For the far side of a tractor's tool-lift housing we need a wall that holds the outer ends of four 30 mm pins. From the housing's middle (y forward) and the ground (z up), in mm, the pins are at (−310, 1,060), (−310, 1,340), (−310, 1,510) and (350, 1,440). Each passes through and gets a 42 mm ring and a circlip outside. Two 6 mm cross-plates, centred at y ±375, are welded to the inner face, as is a roof at z 1,580. A 4 mm strip that holds the hood is welded on the wall's top edge, at z 1,590. The housing goes in between posts that leave y ±380 free. A cylinder on the front pin pulls toward the rear pins and puts 8 kN on this wall. Mass matters on soft soil. The yearly number is 120.

The wall has to keep four pins in their places and resist being pushed out of square by the cylinder. A 6 mm S355 plate, laser-cut, does both, and most of its middle can go.

I cut two triangular windows and leave a diagonal about 70 mm wide between them. It carries roughly 8 / cos 41° = 10.6 kN, or 25 MPa, so the frame stays stiff like a braced panel. The windows save over 8 kg, and their 25 mm corners avoid sharp notches.

The rear margin is 148 mm wide because three pins sit in it. The front one is 98 mm. Pin holes are 30.3 mm, cut by laser, with flat metal round each for its ring.

At 756 mm the plate ends flush with the cross-plates' outer faces and passes the posts with 2 mm on each side.

The part in CadQuery (millimetres):

```python
"""Lift back, drawn flat. x: forward from the housing's middle; y: up from the ground; z: across, from the middle of the plate's thickness."""

import cadquery as cq

HOOD_Z = 1590
LIFT_T = 6
LIFT_LOW = 1000
PIVOT_Y = -310
PIVOT_Z = (1060, 1340)
PIN_HOLE = 30.3
RAM_BASE = (350, 1440)
LIFT_PINS = [(PIVOT_Y, z) for z in PIVOT_Z] + [RAM_BASE]
TIE_Y = 375
CROSS_PIN = (PIVOT_Y, 1510)
LONG_PINS = LIFT_PINS + [CROSS_PIN]


def window(corners, radius):
    """A sketch from corners (u, v), all rounded with the same radius."""
    return cq.Sketch().polygon(corners + corners[:1]).vertices().fillet(radius)


half = TIE_Y + 3

windows = (
    cq.Workplane("XY")
    .placeSketch(
        window([(-230, 1070), (225, 1070), (-230, 1465)], 25),
        window([(280, 1115), (280, 1520), (-185, 1520)], 25),
    )
    .extrude(LIFT_T, both=True)
)

pin_holes = cq.Workplane("XY").pushPoints(LONG_PINS).circle(PIN_HOLE / 2).extrude(LIFT_T, both=True)

result = (
    cq.Workplane("XY")
    .box(2 * half, HOOD_Z - LIFT_LOW, LIFT_T)
    .edges("|Z")
    .fillet(10)
    .translate((0, (LIFT_LOW + HOOD_Z) / 2, 0))
    .cut(pin_holes)
    .cut(windows)
)
```
